The gas cooler above a vacuum furnace stands on a pipe post, 114.3 mm across with a 6.35 mm wall, which is divided at mid-height so that the cooler can be lifted off; each half ends in a pad, and the two pads meet face to face. The far end of each pipe is closed by a vessel's wall. Until its ducts are connected, the cooler, estimated at 310 kg, stands on this joint alone, with its centre of mass about 240 mm to one side of the post's axis. A hose clip with a foot 12 mm square is welded to one pad's edge; the yearly need is 24 pads.

Both halves of the joint can be the same part: a square of 12.7 mm S235 plate, cut with its holes and welded to the pipe. Four M12 bolts with nuts hold the pair together.

The pad is 180 mm square because the cooler hangs to one side. It tips about the pad's edge, 90 mm from the axis, and the two far bolts hold it with 3,040 × (240 − 90) / (2 × 158) = 1.4 kN each. The bolts stand on a 136 mm square, 39 mm outside the pipe, where a spanner fits. Each bends its corner with 1,440 × 39 / 2,100 mm³ = 27 MPa.

The thickness also gives the hose clip's 12 mm foot a full seat on the edge.

The bolt holes are 14 mm in both pads, so the cooler can shift by 2 mm each way to meet its ducts. A fifth hole in the middle lets hot air out of the closed pipe during welding.

The model, in build123d:

```python
"""Post pad."""

from build123d import *

T13 = 12.7
POST_PAD = 180
POST_BOLTS = 136
CUT = Mode.SUBTRACT
LOW = (Align.CENTER, Align.CENTER, Align.MIN)
SIDES = (-1, 1)


def square(across, along=None):
    return [(i * across / 2, j * (along or across) / 2) for i in SIDES for j in SIDES]


def slab(width, height, z0, z1, at=((0, 0),), mode=Mode.ADD, r=0):
    with BuildSketch(Plane.XY.offset(z0)) as outline:
        with Locations(*at):
            RectangleRounded(width, height, r) if r else Rectangle(width, height)
    extrude(outline.sketch, z1 - z0, mode=mode)


def peg(d, length, *places, mode=Mode.ADD):
    with Locations(*places):
        Cylinder(d / 2, length, align=LOW, mode=mode)


def holes(d, z0, z1, at=((0, 0),)):
    peg(d, z1 - z0, *[Pos(x, y, z0) for x, y in at], mode=CUT)


width = POST_PAD
height = POST_PAD
t = T13
hole = 14
at = square(POST_BOLTS) + [(0, 0)]

with BuildPart() as flat:
    slab(width, height, 0, t)
    if hole:
        holes(hole, 0, t, at)

result = flat.part
```
